Please design the piece that pinches a straight run of strip brush against the side wall of a dust hood. The hood slides lengthwise past an 80 mm spindle, whose surface comes within 17.5 mm of the brush base's inner face.

Measure from the front screw, on that inner face. The base is flat and 14 mm high, and begins 10 mm ahead of the screw. A second screw is 56 mm behind the first, and another piece blocks the way from 63.5 mm on. Both screws are M5, sit at half the base's height, come from outside and end 10.4 mm inside the face. Their locknuts are 8 mm across flats and 6.2 mm high. Owners have one hexagon key and no spanner.

The bristles drag with about 6 N over the whole skirt. Each hood takes two, one a side: 40,000 pieces a year.

A flat bar does this job: 73 mm long, 14 high and 2.5 thick, covering the base from its front end to just short of the next piece.

With no spanner allowed, the bar must hold the nuts. Each screw has a round boss, 12.5 mm across and 7 high, with a hexagon pocket 8.2 mm across flats. About 1.4 mm of wall remains at the pocket's corners, and the boss edges are rounded by 0.6 mm. The bosses stay well clear of the passing spindle; the screw ends, at 10.4 mm, stand further in and still leave 7 mm.

I choose ABS, injection moulded, since the quantity pays for a mould and the pockets come out finished. Everything faces one way, so a plain two-plate mould opens along the pockets, with 1° of draft on bar, bosses and pockets.

CAD program (build123d, mm):

```python
"""Side strip. The origin is on the brush base's inner face, 16 mm behind the front screw; X points to the rear, Z into the hood."""

from math import radians, tan
from build123d import *

WALL = 2.5
DRAFT = 1
SPLIT_X = -26
SIDE_SCREWS = (-16, 40)
SCREW_HOLE = 5.5
BASE_H = 14
SIDE_STRIP_END = 47
BOSS_D, BOSS_H, BOSS_POCKET = 12.5, 7, 8.2
UP = (Align.CENTER, Align.CENTER, Align.MIN)


def lean(run, angle=DRAFT):
    return run * tan(radians(angle))


def with_bosses(plate, places):
    """The strip with a hole and a nut pocket at each place."""
    with BuildPart() as strip:
        add(plate)
        with Locations(*[(x, 0) for x in places]):
            Cone(BOSS_D / 2, BOSS_D / 2 - lean(BOSS_H), BOSS_H, align=UP)
            fillet(strip.edges(Select.NEW).filter_by_position(Axis.Z, 1, BOSS_H), 0.6)
            Cylinder(SCREW_HOLE / 2, BOSS_H, align=UP, mode=Mode.SUBTRACT)
        with BuildSketch(Plane.XY.offset(WALL)), Locations(*[(x, 0) for x in places]):
            RegularPolygon(BOSS_POCKET / 2, 6, major_radius=False, rotation=90)
        extrude(amount=BOSS_H, taper=-DRAFT, mode=Mode.SUBTRACT)
    return strip.part


with BuildPart() as plate:
    with BuildSketch(Plane((SPLIT_X, 0, 0))):
        RectangleRounded(SIDE_STRIP_END - SPLIT_X, BASE_H, 1, align=(Align.MIN, Align.CENTER))
    extrude(amount=WALL, taper=DRAFT)

result = with_bosses(plate.part, SIDE_SCREWS)
```
